This is the front half of a toy robot's backpack. It holds cell and circuit board and hangs on the torso. Yearly need 200,000.

Origin: motor axis, hip floor; y rearward, z up, mm.
- Torso: flat back at y 9; 1.7 screws at (x ±6, z 16.9), heads 3.2 x 1.4.
- Cell: 19 x 4 x 12, front face y 12.85, centre z 13.9, on 0.5 tape, 18 x 11. No screw may touch it.
- Board: front face y 19.1, 0.8 thick, 22 wide, z -7.4 to 25.9; 1.6 holes at (±8.8, -1.4).
- Cover: meets at y 20.8; 1.7 x 5 screws from behind, heads bearing at y 21.9, at (±15.5, 23.7), (±14.1, -7.8).
- Motor leads enter near x 0, z 19; four head leads at x 2.3 to 8.1, z 25.
- Aerial: x 7.4, up to z 38.
- Charging plug: from below at x 1.6.
- Flag clip, right side (-x), y 19, z 8.4: neck 2.6, head 4.4.
- Punch drive, must turn freely: plate under the cell's box, top z 6.2, reaching back to y 12.8; its right arm, z 3.9 to 5.4, swings to y 15.7 at x -11, and the paddle on the arm's end, up to z 8.4, to y 16.3 at x -15, just in front of the flag clip.
- Hip: back at y 15.5, z -9.2 to 0.

The toy falls from tables.

The tray is a moulded ABS shell, mostly 1 mm thick and open to the rear, so cell and board drop in from one side.

A box steps forward to the torso's back. In it the cell lies on a flat 1 mm bed at y 12.35. The torso screws sit in wells, with their heads ending at y 11.5, so 1.35 mm separates them from the cell. The bed is hollowed from the front to keep its wall even.

The board stands on five rests at y 19.1, and pegs through its two holes locate it. The upper rests fill their corners, which stiffens them.

Four ears outside the shell take the cover's screws in 1.35 mm pilots and leave the inside free. Webs tie them to the corners.

A tower front on the left rises to z 39.2 round the aerial. Openings pass the motor leads, the head leads and the charging plug. The flag's stud is moulded on, with a neck about 1.5 mm long between shell and head.

The part in CadQuery (millimetres):

```python
"""Backpack tray."""

import math
import cadquery as cq

WALL, THIN_WALL = 1.1, 1  # the shell is thin; screw seats and the tower's sides take the thicker wall
DRAFT, SHUT_OFF = 1, 3
PLAY = 0.2
SEAT = 0.1  # round trapped pieces
SCREW_PILOT, SCREW_PILOT_DEPTH, SCREW_CLEAR, SCREW_WELL = 1.35, 4.5, 1.95, 3.5
BOSS_D, CUP_D = 3.7, 5.5
PEG_D = 1.5
TORSO_BACK_Y = 9
TRAY_SCREW = (6, 16.9)
MOTOR_WIRE_SLOT = (3.8, 2.2)
PACK = [(0, -8.8), (9.5, -8.8, 1), (12.5, -3.6, 1), (12.5, 27.5, 1.5), (0, 27.5)]
PACK_Y = (16, 20.8, 24.7)  # front, seam, back
CELL_BOX = [(0, 6.5), (11.5, 6.5, 0.6), (11.5, 21, 0.4), (9.6, 22.9, 0.4), (0, 22.9)]
BED_HOLLOW = [(0, 7.6), (10.4, 7.6, 0.5), (10.4, 17), (9.5, 19.4, 0.5), (0, 19.4)]  # in front of the cell's bed
TOWER_X, TOWER_Y, TOWER_Z, TOWER_R, PLINTH, PLINTH_Z = (4.3, 11.5), 18, (39.2, 41.3), 1.4, 0.7, (28.4, 29.4)
PACK_EARS = [(15.5, 23.7), (14.1, -7.8)]
FLAG_STUD = dict(y=19, z=8.4, neck=2.6, d=4.4, x=(14, 15.2))
SOCKET_X = 1.6
SOCKET = (4.3, 4.4, 3.3)
BOARD_Y = 19.1
BOARD_T = 0.8
BOARD_PEGS = [(-8.8, -1.4), (8.8, -1.4)]
BOARD_POSTS = [(-9.4, 24.6), (9.4, 24.6), (-5.5, -5)]
CELL_Z = 13.9
CELL_Y = 12.85
TAPE_T = 0.5
HEAD_WIRE_SLOT = (2.3, 8.1, 24, 25.8)
PLUGS = {"Cell": dict(x=-6.6, poles=3), "Motor": dict(x=-0.8, poles=2), "Head": dict(x=5.65, poles=4)}


def tan(degrees):
    return math.tan(math.radians(degrees))


def at_x(x):
    return lambda y, z: cq.Vector(x, y, z)


def at_y(y):
    return lambda x, z: cq.Vector(x, y, z)


def at_z(z):
    return lambda x, y: cq.Vector(x, y, z)


def flipped(corners, sign=-1):
    return [(sign * c[0], *c[1:]) for c in corners]


def both(half):
    """The whole outline from a half that starts and ends on the middle line."""
    side = half[1:-1]
    start, end = ([] if tip[1] == near[1] else [tip] for tip, near in ((half[0], side[0]), (half[-1], side[-1])))
    return start + side + end + flipped(side[::-1])


def rect(a0, a1, b0, b1, r=0):
    return [(a0, b0, r), (a1, b0, r), (a1, b1, r), (a0, b1, r)]


def inset(corners, t):
    """The outline moved inward by t."""
    ring = [cq.Vector(*c[:2]) for c in corners]
    turn = math.copysign(1, sum(a.cross(b).z for a, b in zip(ring, ring[1:] + ring[:1])))
    moved = []
    for k, corner in enumerate(corners):
        u, v = (ring[k] - ring[k - 1]).normalized(), (ring[(k + 1) % len(ring)] - ring[k]).normalized()
        p = ring[k] + cq.Vector(0, 0, turn).cross(u + v) * (t / (1 + u.dot(v)))
        r = corner[2] if len(corner) > 2 else 0
        moved.append((p.x, p.y, r and max(r - math.copysign(1, turn * u.cross(v).z) * t, 0.2)))
    return moved


def outline(corners, at):
    """A wire of lines and corner arcs on the plane at."""
    ring, runs = [at(*c[:2]) for c in corners], []
    for k, corner in enumerate(corners):
        p, r = ring[k], corner[2] if len(corner) > 2 else 0
        a, b = ring[k - 1] - p, ring[(k + 1) % len(ring)] - p
        half = a.getAngle(b) / 2
        r = min(r, 0.49 * min(a.Length, b.Length) * math.tan(half))
        u, v = a.normalized(), b.normalized()
        runs.append([p + u * (r / math.tan(half)), p + (u + v).normalized() * (r / math.sin(half) - r), p + v * (r / math.tan(half))] if r else [p])
    edges = []
    for run, following in zip(runs, runs[1:] + runs[:1]):
        if len(run) == 3:
            edges.append(cq.Edge.makeThreePointArc(*run))
        edges.append(cq.Edge.makeLine(run[-1], following[0]))
    return cq.Wire.assembleEdges(edges)


def blend(*wires, edge=0):
    """Feature: a ruled loft through the wires; edge rounds the rim of the last."""
    feature = cq.Workplane(obj=cq.Solid.makeLoft(list(wires), True))
    if edge:
        end = cq.NearestToPointSelector(wires[-1].Center().toTuple())
        feature = feature.faces(end).edges().fillet(edge)
    return feature


def pad(at, start, end, corners, draft=DRAFT, edge=0):
    """Feature: the outline extruded from start to end, narrowing by the draft."""
    return blend(outline(corners, at(start)), outline(inset(corners, abs(end - start) * tan(draft)), at(end)), edge=edge)


def boss(at, start, end, centre, d, draft=0, edge=0):
    """Feature: a round boss of diameter d at start, narrowing by the draft."""
    foot, tip, length = at(start)(*centre), at(end)(*centre), abs(end - start)
    if draft:
        solid = cq.Solid.makeCone(d / 2, d / 2 - length * tan(draft), length, foot, tip - foot)
    else:
        solid = cq.Solid.makeCylinder(d / 2, length, foot, tip - foot)
    feature = cq.Workplane(obj=solid)
    if edge:
        feature = feature.faces(cq.NearestToPointSelector(tip.toTuple())).edges().chamfer(edge)
    return feature


def bore(at, start, end, centre, d, draft=0, lead=0):
    """Feature: a cored hole from its mouth at start; lead chamfers the mouth."""
    hole = boss(at, start, end, centre, d, draft)
    if lead:
        hole = hole.union(boss(at, start, start + math.copysign(2 * lead, end - start), centre, d + 2 * lead, 45))
    return hole


def pack_ears():
    return [(side * x, z) for x, z in PACK_EARS for side in (1, -1)]


def ear_web(x, z, half):
    """The plan of the web from the backpack's corner to one ear."""
    root = (math.copysign(9.5, x), z + (0 if z > 0 else 2.6))
    along = (cq.Vector(x, z) - cq.Vector(*root)).normalized()
    a, b = -along.y * half, along.x * half
    return [(root[0] + a, root[1] + b), (x + a, z + b), (x - a, z - b), (root[0] - a, root[1] - b)]


def chamfered(start, end, corners, bevel):
    """Feature: a drafted shell whose far edge is bevelled."""
    knee = end + math.copysign(bevel, start - end)
    drawn = inset(corners, abs(knee - start) * tan(DRAFT))
    return blend(outline(corners, at_y(start)), outline(drawn, at_y(knee)), outline(inset(drawn, bevel), at_y(end)))


def tower_half(face, foot, top):
    """Features: one half of the tower, from the seam to its face, and the plinth at its foot."""
    seam, (x0, x1) = PACK_Y[1], TOWER_X

    def plan(grow, z):
        y = face + math.copysign(grow, face - seam) * (1 if face < seam else 0.4)
        slope = abs(y - seam) * tan(DRAFT)
        return outline([(x0 - grow, seam), (x0 - grow + slope, y, TOWER_R), (x1 + grow - slope, y, TOWER_R), (x1 + grow, seam)], at_z(z))

    tower = blend(plan(0, foot), plan(0, top))
    plinth = blend(plan(PLINTH, PACK[-1][1] - THIN_WALL), plan(PLINTH, PLINTH_Z[0]), plan(0, PLINTH_Z[1]))
    return tower, plinth


def tray_skin():
    front, seam, _ = PACK_Y
    skin = chamfered(seam, front, both(PACK), 1.2)
    skin = skin.union(pad(at_y, front + 0.6, TORSO_BACK_Y, both(CELL_BOX), edge=0.3))
    hollow = pad(at_y, TORSO_BACK_Y, CELL_Y - TAPE_T - THIN_WALL, both(BED_HOLLOW), SHUT_OFF)
    for side in (1, -1):
        hollow = hollow.cut(boss(at_y, TORSO_BACK_Y, CELL_Y, (side * TRAY_SCREW[0], TRAY_SCREW[1]), CUP_D, -DRAFT))
    tower, plinth = tower_half(TOWER_Y, 25, TOWER_Z[0])
    skin = skin.cut(hollow).union(tower).union(plinth)
    for x, z in pack_ears():
        skin = skin.union(boss(at_y, seam, front - 0.4, (x, z), BOSS_D + 0.25, DRAFT, edge=0.3))
        skin = skin.union(pad(at_y, seam, front + 0.2 if z > 0 else seam - WALL, ear_web(x, z, 1.6 if z > 0 else 2.4), edge=0.4))
    return skin


front, seam, _ = PACK_Y
room = (
    chamfered(seam, front + THIN_WALL, inset(both(PACK), THIN_WALL), 0.6)
    .union(pad(at_y, front + WALL, TORSO_BACK_Y + WALL, inset(both(CELL_BOX), THIN_WALL)))
    .union(pad(at_y, seam, TOWER_Y + THIN_WALL, rect(TOWER_X[0] + WALL, TOWER_X[1] - WALL, 24, TOWER_Z[0] + 1)))
    .cut(pad(at_y, TORSO_BACK_Y, CELL_Y - TAPE_T, rect(-13, 13, 5, BED_HOLLOW[-1][1] + THIN_WALL)))  # the cell's bed
)
for x, z in BOARD_PEGS + BOARD_POSTS:  # the board's rests; the upper two fill their corners
    if z > CELL_Z:
        room = room.cut(pad(at_y, front, BOARD_Y, flipped(rect(abs(x) - 1, 13, z - 1, PACK[-1][1], 0.4), math.copysign(1, x))))
    else:
        room = room.cut(boss(at_y, front, BOARD_Y, (x, z), 2.6))

tray = tray_skin().cut(room)
y, z, neck, d, (x0, x1) = FLAG_STUD.values()
tray = tray.union(boss(at_x, -PACK[2][0] + 0.6, -x0, (y, z), neck))
tray = tray.union(boss(at_x, -x0, -x1, (y, z), d, edge=0.3))
for at in BOARD_PEGS:
    tray = tray.union(boss(at_y, BOARD_Y, BOARD_Y + BOARD_T + 0.6, at, PEG_D - 0.1, edge=0.2))
for at in pack_ears():
    tray = tray.cut(bore(at_y, seam, seam - SCREW_PILOT_DEPTH + 0.15, at, SCREW_PILOT, lead=0.2))
for side in (1, -1):
    at = (side * TRAY_SCREW[0], TRAY_SCREW[1])
    tray = tray.cut(bore(at_y, TORSO_BACK_Y + WALL, CELL_Y, at, SCREW_WELL, -0.5))
    tray = tray.cut(bore(at_y, TORSO_BACK_Y, TORSO_BACK_Y + WALL, at, SCREW_CLEAR))
x, half = PLUGS["Motor"]["x"] / 2, MOTOR_WIRE_SLOT[0] / 2
tray = (
    tray.cut(pad(at_y, CELL_Y, TORSO_BACK_Y, rect(x - half, x + half, BED_HOLLOW[-1][1] - 1, BED_HOLLOW[-1][1] + 2, 0.4)))
    .cut(pad(at_y, seam, BOARD_Y + BOARD_T - SEAT, rect(SOCKET_X - SOCKET[0] / 2 - PLAY, SOCKET_X + SOCKET[0] / 2 + PLAY, -10, -7), 0))
    .cut(pad(at_y, front, front + WALL + 0.1, rect(*HEAD_WIRE_SLOT, 0.3), 0))
)

result = tray
```
